Design the ring that locks a drone's folding arm open. It screws along the arm and wedges over a tongue on the fixed fork.

Measured along the arm from the tongue's root:
- The tongue runs from 0 to 17 mm. It is part of a cone of 24.7 mm radius at the root, narrowing at 6 degrees. It lies to one side of the axis, from 15 mm out, and is 34 mm high.
- The arm has an M45 x 2 male thread from 20 to 44 mm, then a smooth 40 mm tube.
- The arm folds on an upright 8 mm pin, 11 mm behind the root and 20 mm off the axis, on the side away from the tongue. The pin runs in two bushes, each 10 mm long, with their middles 28 mm apart.
- Unlocked, the ring must clear the tongue completely.
- The rotor lifts with 150 N, 572 mm from the root.
- It is worked by a gloved hand, without tools, and vibration must not run it back.
- Dust, rain, castings that vary by some tenths.
- 960 a year.

Cone and thread must share one axis, so the collar is turned from 6061-T6 bar, with cone, thread and grooves cut in one chucking. Hard anodising protects the cone from wear.

Locked, its mouth stands 4 mm from the tongue's root. Those 4 mm give 0.42 mm of radius in hand for casting scatter and wear. The overlap is 13 mm, so seven turns, 14 mm, free the arm.

The rotor makes 85 N m at the mouth. The cone can't take that alone: within its 13 mm it would have to press up at one end and down at the other, about 9 mm apart, with 9.8 kN each way. That is some 400 MPa at the ends of the overlap, about twice what the cast tongue bears. So the hinge pin must carry most of the lift; if it took it all, each bush would carry 3.1 kN, or 39 MPa. The collar keeps the arm from folding.

A groove in the tail holds an O-ring of 2.5 mm cord, squeezed to 2 mm on the tube. Its drag keeps a slack collar from turning.

For grip the collar is 53 mm across and 58 long, with 16 flutes. They are only 0.7 mm deep, because the wall at the mouth is about 1.5 mm there.

The part in CadQuery (millimetres):

```python
"""Lock collar. z runs along the arm from the collar's mouth, which stands 4 mm from the tongue's root when locked.

FORK_FACE (the tongue's root) and COLLAR_FROM (the locked mouth) are measured from the fork's middle.
"""

import math
import cadquery as cq


def tan(degrees):
    return math.tan(math.radians(degrees))


FORK_FACE = 48
TONGUE_R = 24.7
TONGUE_TAPER = 6
LOCK_D = 45
COLLAR_FROM, COLLAR_L, COLLAR_D = 52, 58, 53
FLUTES, FLUTE_D, FLUTE_DEPTH, FLUTE_L = 16, 12, 0.7, 38
TUBE_D = 40
COLLAR_MOUTH_R = TONGUE_R - (COLLAR_FROM - FORK_FACE) * tan(TONGUE_TAPER)
COLLAR_OUTSIDE = [(COLLAR_D / 2 - 0.5, 0), (COLLAR_D / 2, 0.5), (COLLAR_D / 2, 42), (25, 50), (25, COLLAR_L - 0.5), (24.5, COLLAR_L)]
COLLAR_CONE = [(COLLAR_MOUTH_R + 0.4, 0), (COLLAR_MOUTH_R - 0.5 * tan(TONGUE_TAPER), 0.5), *[(COLLAR_MOUTH_R - 15 * tan(TONGUE_TAPER), z) for z in (15, 18)]]
COLLAR_RELIEF, COLLAR_TAIL_R = (LOCK_D / 2 + 0.2, 40, 46), TUBE_D / 2 + 0.3
DRAG_GROOVE = (TUBE_D / 2 + 2, 51, 54.15)

relief_r, relief_from, tail = COLLAR_RELIEF
groove_r, groove_from, groove_to = DRAG_GROOVE
bore = [
    (COLLAR_TAIL_R, COLLAR_L),
    (COLLAR_TAIL_R, groove_to),
    (groove_r, groove_to),
    (groove_r, groove_from),
    (COLLAR_TAIL_R, groove_from),
    (COLLAR_TAIL_R, tail),
    (relief_r, tail),
    (relief_r, relief_from),
    (LOCK_D / 2, relief_from),
    (LOCK_D / 2, COLLAR_CONE[-1][1] + 0.2),
]

collar = (
    cq.Workplane("XZ")
    .polyline([*COLLAR_OUTSIDE, *bore, *COLLAR_CONE[::-1]])
    .close()
    .revolve(360, (0, 0, 0), (0, 1, 0))
)

flutes = (
    cq.Workplane("XY")
    .polarArray((COLLAR_D + FLUTE_D) / 2 - FLUTE_DEPTH, 180 / FLUTES, 360, FLUTES)
    .circle(FLUTE_D / 2)
    .extrude(FLUTE_L)
)

result = collar.cut(flutes)
```
